The vibrating length of a concert ukulele's strings ends on this blade, which passes their motion to the bridge. It stands in a slot with round ends, 53 mm long, 3 wide and 3.5 deep, and, taking the slot's floor as datum, its crest must be 6.6 mm up, with strings crossing at 7 and 21 mm either side of the middle. They press it down with about 60 N in all and push it forward with about 12 N; it must sit without rattling, yet come out by hand so that the string height can be changed, and 20,000 are needed a year.

I mould the blade in ABS, 52.8 mm long, 2.9 thick and 6.6 high. It has 0.1 mm of play in the slot's width and 0.2 in its length, so the body of the blade never jams.

The fit comes from ribs. At 14 mm either side of the middle, a round rib stands out of both faces and measures 3.04 mm across. In a 3 mm slot it is crushed by 0.04, enough to stop a rattle while a thumb can still push the blade home. The ribs end at the slot's mouth, 3.5 mm up, and are chamfered at the foot to find their way in. No glue is needed, as the strings hold the blade down.

The upper edges are rounded to 1.35 mm, which leaves a crest about 0.2 wide. Each string so has a definite end point and no sharp corner to wear on.

The forward push acts 3.1 mm above the slot: 37 N mm, or about 0.5 MPa over the blade's length.

The model, in FreeCAD:

```python
"""Saddle."""

import FreeCAD as App
import Part
from FreeCAD import Vector

BRIDGE_H = 6.5
SADDLE_L, SADDLE_T, SADDLE_TOP, SADDLE_SEAT = 53, 3, 9.6, 3  # its crest and its slot's floor above the top
SADDLE_PLAY, RIB_TIGHT, RIB_PITCH = 0.1, 0.04, 28  # the saddle is a push fit on two pairs of crush ribs

saddle_r, saddle_h = (SADDLE_T - SADDLE_PLAY) / 2, SADDLE_TOP - SADDLE_SEAT
end_x = SADDLE_L / 2 - SADDLE_PLAY
arc_x = end_x - saddle_r
outline = Part.Wire([
    Part.LineSegment(Vector(-arc_x, -saddle_r, 0), Vector(arc_x, -saddle_r, 0)).toShape(),
    Part.Arc(Vector(arc_x, -saddle_r, 0), Vector(end_x, 0, 0), Vector(arc_x, saddle_r, 0)).toShape(),
    Part.LineSegment(Vector(arc_x, saddle_r, 0), Vector(-arc_x, saddle_r, 0)).toShape(),
    Part.Arc(Vector(-arc_x, saddle_r, 0), Vector(-end_x, 0, 0), Vector(-arc_x, -saddle_r, 0)).toShape(),
])
saddle = Part.Face(outline).extrude(Vector(0, 0, saddle_h))
top_edges = [e for e in saddle.Edges if e.CenterOfMass.z > saddle_h - 0.01]
saddle = saddle.makeFillet(0.45 * SADDLE_T, top_edges)

rib_r, rib_h = (SADDLE_T + RIB_TIGHT) / 2, BRIDGE_H - SADDLE_SEAT
rib = Part.makeCone(rib_r - 0.2, rib_r, 0.6).fuse(
    Part.makeCylinder(rib_r, rib_h - 0.6, Vector(0, 0, 0.6))
)

result = saddle.multiFuse([
    rib.translated(Vector(-RIB_PITCH / 2, 0, 0)),
    rib.translated(Vector(RIB_PITCH / 2, 0, 0)),
]).removeSplitter()
Part.show(result)
```
